Two of these stand on a deck of an indoor robot, one looking forward and one back. Each holds an ultrasonic sensor that the owner may add later. Yearly need: 800.

Datum: the deck's top face, and the vertical plane in which the sensor is mounted.
- The deck has two 4.5 mm holes, 36 mm apart, 14.5 mm behind that plane.
- The sensor's two transducers sit side by side, 35 mm between centres and 52 mm above the deck, level with others round the robot.
- Each sits in a rubber grommet made for a 20 mm hole in 2 mm sheet, with a 25 mm lip.
- The sensor's board has four fixing holes on a rectangle 36 wide and 41 high, centred on the pair.
- The next deck is 103 mm above.
- The sensor weighs little; the bracket must survive being knocked by hand.

The grommets ask for 2 mm sheet, and the rest is a right angle, so I cut and fold one piece of 5052 with a 2 mm inside bend.

The grommets set the width. Two 25 mm lips at 35 mm centres span 60 mm, and 61 mm backs them fully. The upright is 84 mm high. That puts 11.5 mm of sheet above the centres of the board's upper fixing holes and leaves 19 mm below the next deck for fingers and leads.

The foot runs 22 mm back, which leaves 7.5 mm behind the centres of its two 4.5 mm holes, enough to seat a nut. The board's four holes are 3.2 mm, for M3 screws. All free corners are rounded to 3 mm, since students reach past them. Every hole is cut in the flat, so there is no drilling after the fold.

CAD program (build123d, mm):

```python
"""Sonar bracket."""

import math
from build123d import *

SHEET = 2
BEND = 2  # inside radius of the bend
MID = SHEET / 2
CORNER = 3
CLEAR_M4 = 4.5
SPARE_SMALL = 3.2
SONAR_EYES = 35
SONAR_HOLES = (36, 41)
SONAR_BRACKET, SONAR_BRACKET_EYES = (61, 84), 52
SONAR_FOOT, SONAR_FOOT_HOLES = 22, (36, 14.5)
GROMMET_HOLE = 20
SIDES = (-1, 1)  # right, left


def both(points):
    return [(side * x, y) for x, y, *_ in points for side in SIDES]


def bent(*line, radius=BEND):
    """The section of a sheet whose middle runs through the points of line, with its bends rounded."""
    points = [Vector(*p) for p in line]
    sides = [(b - a).normalized().rotate(Axis.Z, 90) for a, b in zip(points, points[1:])]
    mitres = [(m + n) * (MID / (1 + m.dot(n))) for m, n in zip([sides[0], *sides], [*sides, sides[-1]])]
    with BuildSketch() as section:
        Polygon(*[p - m for p, m in zip(points, mitres)], *[p + m for p, m in zip(points, mitres)][::-1], align=None)
        for point, mitre, before, after in zip(points[1:], mitres[1:], sides, sides[1:]):
            inward = mitre * math.copysign(1, before.cross(after).Z)
            fillet(section.vertices().sort_by_distance(point + inward)[0], radius)
            fillet(section.vertices().sort_by_distance(point - inward)[0], radius + SHEET)
    return section.sketch


def angle_section(height, foot):
    """A bracket seen along x: its face on y = 0, its foot on z = 0."""
    return Plane.YZ * bent((MID, height), (MID, MID), (foot, MID))


def sonar_opening():
    with BuildSketch() as opening:
        with GridLocations(SONAR_EYES, 0, 2, 1):
            Circle(GROMMET_HOLE / 2)
        with GridLocations(*SONAR_HOLES, 2, 2):
            Circle(SPARE_SMALL / 2)
    return opening.sketch


with BuildPart() as bracket:
    extrude(angle_section(SONAR_BRACKET[1], SONAR_FOOT), SONAR_BRACKET[0] / 2, both=True)
    fillet(bracket.edges().filter_by(Axis.Y).group_by(Axis.Z)[-1] + bracket.edges().filter_by(Axis.Z).group_by(Axis.Y)[-1], CORNER)
    extrude(Plane.XZ * Pos(0, SONAR_BRACKET_EYES) * sonar_opening(), -SHEET, mode=Mode.SUBTRACT)
    with Locations(*both([(SONAR_FOOT_HOLES[0] / 2, SONAR_FOOT_HOLES[1])])):
        Hole(CLEAR_M4 / 2)

result = bracket.part
```
